When a chain rivet gives way, the user's hand is still pulling the press lever down. We need a stop that ends the stroke with the lever level.

The lever is a 12.7 mm round rod, pivoted at our datum. The hand pulls with up to 200 N, 303 mm in front of it. A tail runs 32 mm behind the pivot and rises as the hand goes down. The stop has to act on this tail.

An 8 mm frame web stands beside it. The rod's centre line is 26 mm from the web's near face, and the web ends 4 mm above the pivot's height. The press barrel, 45 mm in diameter and centred on the pivot and the web, fills the space in front. Both can be welded to. The tail must swing freely below level. Quantity: 3,000 yearly.

The tail can only be caught behind the barrel, at 22 to 30 mm from the pivot. At 22 mm the force is 200 x 303 / 22 = 2.75 kN upward. I use a hook of 8 mm plate, set across the web in the corner behind the barrel and welded to both.

The hook's underside meets the top of the level rod, 6.35 mm above the pivot. The web ends below that height, so the hook has a leg reaching 38 mm down from the face, which gives about 35 mm of contact to weld. The leg is 18 mm wide and leaves 1.6 mm beside the swinging rod. The nose reaches 32 mm out, past the rod's centre line at 26.

The inner corner works hardest, so it has a 7 mm radius. I estimate about 215 MPa there, to be tested. That is too near the yield of S235, so the plate is S355, laser cut.

The part in CadQuery (millimetres):

```python
"""Stop lug. X runs out from the web, and the lever's tail meets the face at Y = 0."""

import cadquery as cq

EDGE = 1
WEB_T = 8
LUG_W, LUG_OUT, LUG_NOSE, LUG_R = 18, 32, 4, 7  # a hook of the web's plate, welded into the corner behind the barrel
LUG_UP, LUG_DOWN = 9.5, 38  # over and under the face that the tail meets

outer = (LUG_W, -LUG_DOWN), (LUG_OUT, 0), (LUG_OUT, LUG_NOSE), (LUG_W, LUG_UP)
lug = (
    cq.Workplane("XY")
    .polyline([(0, -LUG_DOWN), outer[0], (LUG_W, 0), *outer[1:], (0, LUG_UP)])
    .close()
    .extrude(WEB_T)
    .edges(cq.selectors.NearestToPointSelector((LUG_W, 0, WEB_T / 2)))
    .fillet(LUG_R)
)
for x, y in outer:
    lug = lug.edges(cq.selectors.NearestToPointSelector((x, y, WEB_T / 2))).fillet(EDGE)

result = lug
```
